A sliding ring closes eight 10 mm balls behind a pallet's pull stud. Heights run forward from the ring's tail, with the lock clamped; mm.

- It slides on a 40 mm hardened sleeve and through a 52 mm sealed bore in front.
- The balls sit every 45°. Clamped, their centres are at height 25.7, radius 17. With the ring drawn back 7.8, they must be free to reach radius 20.15.
- A stop face lies at 33.2; allow 2.7 of further travel for boost and wear.
- The driving piston is 12 thick with a 46 mm bore and its rear face at 3.2. It must be held both ways, without leaking.
- Drive: 1.0 kN from springs, 3.8 kN with air. The stud should be pulled with about four times that.
- A pull of 30 kN on the stud must never open the lock.

300 rings a year, greased.

Multiplying the force by four after friction needs a shallow ramp, and I take 8°. At that angle alone, moving the balls out 3.15 mm would take 22 mm of travel against the 7.8 allowed. So each track has two steps: the 8° ramp clamps, and a 50° lead-in moves the ball quickly. A short level land between them gives the stud's load no slope to push the ring back on.

The tracks have a radius of 5.25 mm, close to the ball's 5, to spread the contact. They also keep the ring from turning. Such contacts need bearing steel: 100Cr6, turned from thick tube, tracks milled, hardened through, then ramps and fits ground.

The ring is 30.5 mm long, which leaves the 2.7 mm of spare travel. Its rear 16 mm guides on the sleeve. The 46 mm hub carries an O-ring, and the piston sits between a shoulder and a snap ring groove.

CAD program (CadQuery, mm):

```python
"""Cam ring."""

from math import cos, radians, sin, tan
import cadquery as cq

LEAD_IN = 0.5
EDGE = 0.3
SEAL_LEAD, SEAL_LEAD_ANGLE = 0.4, 30  # the lead-in of each edge that an O-ring passes
SEAL_LEAD_L = SEAL_LEAD / tan(radians(SEAL_LEAD_ANGLE))
RECESS_Z = 5.5
ROD_BORE = 52
PISTON_T = 12
UNLOCK_STROKE, SPARE_STROKE = 7.8, 2.7  # both from the clamped position; the boost uses two thirds of the spare, the rest is for wear
STILL_GLAND = 1.2
STILL_GROOVE = 2
SLEEVE_D = 40
STOP_Z = 46.5
RUNNING = 0.04
FLOATING = 0.14
RELIEF_W = 1
RELIEF_DEPTH = 0.3
BALL_D, BALL_COUNT, BALL_Z = 10, 8, 39
BALL_ANGLES = [(k + 0.5) * 360 / BALL_COUNT for k in range(BALL_COUNT)]
BALL_CLAMPED_R = 17
STUD_HEAD_D = 30
HEAD_CLEARANCE = 0.15
BALL_OPEN_R = STUD_HEAD_D / 2 + HEAD_CLEARANCE + BALL_D / 2
HUB_D, HUB_SEAL_Z, TRACK_BORE, GUIDE_L = 46, 10, 41, 16
RAMP_ANGLE, RAMP_AHEAD, RAMP_RUN_OUT, LEAD_ANGLE = 8, 2, 1.8, 50
TRACK_R, TRACK_END_R, VALLEY_R, RIDGE_R = 5.25, 5.35, 3, 5.5
CLIP_GROOVE_D = 44.8
CLIP_GROOVE_W = 1.6
PISTON_ON_CAM = 3.2
CAM_Z = RECESS_Z + UNLOCK_STROKE
CAM_L = STOP_Z - SPARE_STROKE - CAM_Z


def half_section(points):
    """A turned piece's half section from (radius, height) points."""
    return cq.Workplane("XZ").polyline(points).close()


def ring_groove(z, width, root_d, outer_d):
    return half_section([(root_d / 2, z - width / 2), (outer_d / 2, z - width / 2), (outer_d / 2, z + width / 2), (root_d / 2, z + width / 2)])


def relief(z, d):
    """The round-bottomed groove at a ground shoulder, with its middle at height z."""
    return cq.Workplane("XZ").pushPoints([(d / 2 - RELIEF_DEPTH + RELIEF_W, z)]).slot2D(2 * RELIEF_W, RELIEF_W)


def turned(section):
    return section.revolve(360, (0, 0, 0), (0, 1, 0))


def cam_outside():
    hub, rod, shoulder = (HUB_D - RUNNING) / 2, (ROD_BORE - FLOATING) / 2, PISTON_ON_CAM + PISTON_T
    return [(hub - EDGE, 0), (hub, EDGE), (hub, shoulder), (rod - EDGE, shoulder), (rod, shoulder + EDGE), (rod, CAM_L - SEAL_LEAD_L), (rod - SEAL_LEAD, CAM_L)]


def cam_inside():
    """Guide bore, lead-in for the sleeve seal, and the wider bore that the tracks lie in."""
    guide, wide = SLEEVE_D / 2, TRACK_BORE / 2
    return [(guide + LEAD_IN, 0), (guide, LEAD_IN), (guide, GUIDE_L), (wide, GUIDE_L + (wide - guide) / tan(radians(SEAL_LEAD_ANGLE))),
            (wide, CAM_L - EDGE), (wide + EDGE, CAM_L)]


def track_corners():
    """A ball centre's way along the cam ring: start of the ramp, valley between ramp and land, ridge, and out over the lead-in."""
    ramp, lead, clamped = tan(radians(RAMP_ANGLE)), tan(radians(LEAD_ANGLE)), BALL_Z - CAM_Z
    behind, land = SPARE_STROKE + RAMP_RUN_OUT, BALL_CLAMPED_R + ramp * RAMP_AHEAD
    return [(BALL_CLAMPED_R - ramp * behind, clamped - behind), (land, clamped + RAMP_AHEAD),
            (land, clamped + UNLOCK_STROKE - (BALL_OPEN_R - land) / lead), (BALL_OPEN_R + lead, clamped + UNLOCK_STROKE + 1)]


def track_path():
    first, (land, valley_z), (_, ridge_z), last = track_corners()
    ramp, lead = radians(RAMP_ANGLE), radians(LEAD_ANGLE)
    valley, ridge = VALLEY_R * tan(ramp / 2), RIDGE_R * tan(lead / 2)  # from each corner to the ends of its arc
    return (
        cq.Workplane("XZ")
        .moveTo(*first)
        .lineTo(land - valley * sin(ramp), valley_z - valley * cos(ramp))
        .tangentArcPoint((land, valley_z + valley), relative=False)
        .lineTo(land, ridge_z - ridge)
        .tangentArcPoint((land + ridge * sin(lead), ridge_z + ridge * cos(lead)), relative=False)
        .lineTo(*last)
    )


def track_start():
    """The plane across a track at the start of its ramp, with its origin on the ramp's axis."""
    (r, z), tilt = track_corners()[0], radians(RAMP_ANGLE)
    outward = cq.Vector(cos(tilt), 0, -sin(tilt))
    return cq.Plane(cq.Vector(r, 0, z) - outward * (TRACK_R - BALL_D / 2), outward, cq.Vector(sin(tilt), 0, cos(tilt)))


CAM_RELIEF = (PISTON_ON_CAM + PISTON_T - RELIEF_W / 2, HUB_D)

path, start = track_path(), track_start()
track = (
    cq.Workplane(start)
    .moveTo(0, -TRACK_R)
    .threePointArc((TRACK_R, 0), (0, TRACK_R))
    .close()
    .sweep(path)
)
track_end = cq.Workplane(start.rotated((0, 0, 180))).sphere(TRACK_END_R)

cam = (
    turned(half_section(cam_outside() + cam_inside()[::-1]))
    .cut(turned(ring_groove(PISTON_ON_CAM - CLIP_GROOVE_W / 2, CLIP_GROOVE_W, CLIP_GROOVE_D, HUB_D)))
    .cut(turned(ring_groove(HUB_SEAL_Z, STILL_GROOVE, HUB_D - 2 * STILL_GLAND, HUB_D)))
    .cut(turned(relief(*CAM_RELIEF)))
)

# The tracks, each with a round run-out for the grinding wheel
for angle in BALL_ANGLES:
    cam = cam.cut(track.rotate((0, 0, 0), (0, 0, 1), angle))
    cam = cam.cut(track_end.rotate((0, 0, 0), (0, 0, 1), angle))

result = cam
```
